Design the bevel gear that drives the wheel axle of a small floor robot. Distances run along the axle from the point where it crosses the vertical drive shaft.

- Mate: acetal bevel gear on that shaft, 16 teeth, module 0.7, 20°, axes at 90°; the axle turns at 0.8 of its speed.
- Axle: steel, 3.5 mm, knurled where the gear sits. A collar 4.8 mm across has its face at 2.7 and sets the gear's place.
- An acetal wall at 8.1 takes the thrust of the teeth.
- The housing leaves a radius of 7.9 mm round the axle.
- A screw head on the drive shaft's axis, 4.2 mm across, reaches down to 3.2 above the axle's line.
- 16 mN m at 153 rpm, 83 at stall; greased.
- The gear is pressed on by hand tool, 100,000 times a year.

The speed ratio asks for 20 teeth. With an acetal mate and an acetal thrust wall, nylon is the right partner for both, and moulding forms the teeth at no extra cost.

At stall a tooth carries 83 / 6 = 14 N, or 14 / (2.6 × 0.6 × 0.3) = 30 MPa.

The bore is 3.45 mm, so it grips the knurled axle by 0.05 mm, and it runs the full 5.3 mm from the collar to the thrust face. That face is a narrow ring, 5.9 mm across, which stands 0.2 mm out from the gear's back and 0.1 mm from the wall. Only the ring rubs, at a small radius.

At the other end the hub has a nose 6.8 mm across. It stands out round the 4.8 mm collar, and that free rim takes the mould's gate, so both working faces stay smooth. A 2 mm recess in the back thins the section behind the teeth.

The model, in CadQuery:

```python
"""Axle bevel gear."""

import math
import cadquery as cq

LEAST_DRAFT = 0.6  # degrees, on posts and notches
AXLE_D = 3.5
AXLE_GRIP = 0.05
COLLAR_D = 4.8
CROWN_HUB = 2.7
CROWN_NOSE = COLLAR_D + 2  # that end of the hub stands out round the collar and takes the gate, so that its seat and its thrust face stay smooth
BEVEL_MODULE, DRIVER_TEETH, CROWN_TEETH = 0.7, 16, 20
CARRIER_W = 19.2
CASE_WALL = 1.5
PRESSURE_ANGLE = 20
BACKLASH = 0.06


def slope(degrees):
    return math.tan(math.radians(degrees))


def polar(r, degrees):
    return r * math.cos(math.radians(degrees)), r * math.sin(math.radians(degrees))


def post(d, tip, root):
    """A round boss that is d across at height tip and widens toward height root."""
    foot = d / 2 + abs(root - tip) * slope(LEAST_DRAFT)
    return turned([(0, tip), (d / 2, tip), (foot, root), (0, root)])


def pilot(d, mouth, end, lead=0.3):
    """A straight hole with a lead-in at its mouth."""
    return turned([(0, mouth), (d / 2 + lead, mouth), (d / 2, mouth + lead), (d / 2, end), (0, end)])


def turned(points):
    """A section of (radius, height) points, revolved."""
    return cq.Workplane("XZ").polyline(points).close().revolve(360, (0, 0, 0), (0, 1, 0))


def toothed(teeth, flank, root, phase, height):
    """A gear's outline. flank: three (radius, half angle) points from the foot of the involute to the tip."""
    step = 360 / teeth
    plan = cq.Workplane("XY", origin=(0, 0, height))
    for k in range(teeth):
        mid = (k + phase) * step
        rising, falling = ([polar(r, mid + side * a) for r, a in flank] for side in (-1, 1))
        feet = [polar(root, mid + side * flank[0][1]) for side in (-1, 1)]
        plan = plan.lineTo(*feet[0]) if k else plan.moveTo(*feet[0])
        plan = (
            plan.lineTo(*rising[0])
            .threePointArc(rising[1], rising[2])
            .lineTo(*falling[2])
            .threePointArc(falling[1], falling[0])
            .lineTo(*feet[1])
        )
    return plan.close().val()


def bevel(teeth, mate, front, back, phase):
    """Straight bevel teeth with their apex at the origin, between two heights."""
    pitch, cone = math.atan2(teeth, mate), BEVEL_MODULE * math.hypot(teeth, mate) / 2
    tip, root = pitch + math.atan(BEVEL_MODULE / cone), pitch - math.atan(1.25 * BEVEL_MODULE / cone)
    base = math.asin(math.sin(pitch) * math.cos(math.radians(PRESSURE_ANGLE)))
    involute = lambda g: math.acos(min(1, math.cos(g) / math.cos(base))) / math.sin(base) - math.acos(min(1, math.tan(base) / math.tan(g)))
    half = lambda g: math.degrees(math.pi / 2 / teeth - 1.3 * BACKLASH / (BEVEL_MODULE * teeth) + involute(pitch) - involute(g))
    ends = [toothed(teeth, [(h * math.tan(g), half(g)) for g in (base, pitch, tip)], h * math.tan(root), phase, h) for h in (front, back)]
    blank = (
        cq.Workplane("XY", origin=(0, 0, front - 1))
        .circle(BEVEL_MODULE * (teeth + 2 * math.cos(pitch)) / 2)
        .extrude(back - front + 2)
    )
    return cq.Workplane(obj=cq.Solid.makeLoft(ends, True)).intersect(blank)


CROWN_FRONT = 4
CROWN_BACK = CARRIER_W / 2 - CASE_WALL - 0.3

hub, thrust = AXLE_D / 2 + 1.2, CROWN_BACK + 0.2

result = (
    bevel(CROWN_TEETH, DRIVER_TEETH, CROWN_FRONT, CROWN_BACK, 0.5)
    .union(post(CROWN_NOSE, CROWN_HUB, CROWN_FRONT))
    .union(post(2 * hub + 1, thrust, CROWN_BACK))  # bears the teeth's thrust on the carrier's wall
    .cut(turned([(hub, thrust), (hub + 0.1, CROWN_BACK - 2), (4.4, CROWN_BACK - 2), (5.6, CROWN_BACK), (5.6, thrust)]))
    .cut(pilot(AXLE_D - AXLE_GRIP, CROWN_HUB, thrust))
)
```
